A light floor robot gets all its grip from two of these, on smooth tile, wood and laminate, dry and a little dusty, where friction of at least 0.6 is wanted. Each fits a rigid hub 6 mm wide and 12 mm in radius, which has a central bead 0.8 mm high and 1.6 mm wide and six bars across its rim, just as high and wide; the axle runs 15 mm above the floor, in a sprung drive that can rise another 2.5 mm, and the slot round the wheel is 7.6 mm wide. One tyre carries up to 2.1 N, slips on purpose whenever the robot is blocked, and must stay on its hub throughout; 200,000 a year.

Grip and regular slipping point to natural rubber, which holds well on smooth floors and resists wear. The axle height sets the outside radius at 15 mm as moulded. Rubber keeps its volume, so on the hub, which stretches the bore from 11.7 to 12 mm, it grows to about √(15² + 12² - 11.7²) = 15.2 mm; the sprung drive takes up the extra 0.2 mm. The width matches the hub's 6 mm, which leaves 0.8 mm each side in the slot.

The bore is moulded 0.3 mm smaller in radius than the hub, so the tyre sits stretched by 2.6%. Stretch alone might let it creep round, so the bore has six grooves for the hub's bars. At 0.7 friction a slipping tyre passes 0.7 x 2.1 x 15 = 22 mN m, only about 0.3 N on each bar. A groove round the middle takes the bead and stops the tyre walking off sideways.

The tread has 36 low teeth, 0.7 mm deep. Between them, over the bead, 1.8 mm of rubber remains.

The central groove is an undercut, but rubber stretches enough to be stripped off a solid core, so the mould stays simple.

The model, in FreeCAD:

```python
"""Tyre."""

import math
import FreeCAD as App
import Part
from FreeCAD import Vector

LEAD_IN = 0.3
WHEEL_R = 15.0
TYRE_W = 6.0
TREAD_TEETH = 36
TREAD_DEPTH = 0.7
HUB_R = 12.0
BEAD = (0.8, 1.6)
TYRE_KEYS, TYRE_STRETCH = 6, 0.3


def polar(r, degrees):
    return r * math.cos(math.radians(degrees)), r * math.sin(math.radians(degrees))


def half_section(*points):
    """A half section through the axis, as (radius, height) corners."""
    corners = [Vector(x, 0, z) for x, z in points]
    return Part.Face(Part.makePolygon(corners + corners[:1]))


def tyre_keys(r):
    """Bars across the rim, as high as the bead, by which the hub drives its tyre."""
    bead, width = BEAD
    key = Part.makeBox(bead + LEAD_IN, width, 2 * TYRE_W, Vector(r - LEAD_IN, -width / 2, -TYRE_W))
    return [key.rotated(Vector(0, 0, 0), Vector(0, 0, 1), k * 360 / TYRE_KEYS) for k in range(TYRE_KEYS)]


step, (bead, width), r = 360 / TREAD_TEETH, BEAD, HUB_R - TYRE_STRETCH
tread = [
    Vector(*polar(radius, step * (k + part)), -TYRE_W / 2)
    for k in range(TREAD_TEETH)
    for radius, part in ((WHEEL_R, -0.15), (WHEEL_R, 0.15), (WHEEL_R - TREAD_DEPTH, 0.4), (WHEEL_R - TREAD_DEPTH, 0.6))
]
tyre = Part.Face(Part.makePolygon(tread + tread[:1])).extrude(Vector(0, 0, TYRE_W))
# The bore is stretched over the hub's bead and keys
bore = half_section((0, -TYRE_W), (r, -TYRE_W), (r, -width / 2), (r + bead, -0.2), (r + bead, 0.2), (r, width / 2), (r, TYRE_W), (0, TYRE_W))
tyre = tyre.cut(bore.revolve(Vector(0, 0, 0), Vector(0, 0, 1), 360))
tyre = tyre.cut(tyre_keys(r)).removeSplitter()

result = tyre
Part.show(result)
```
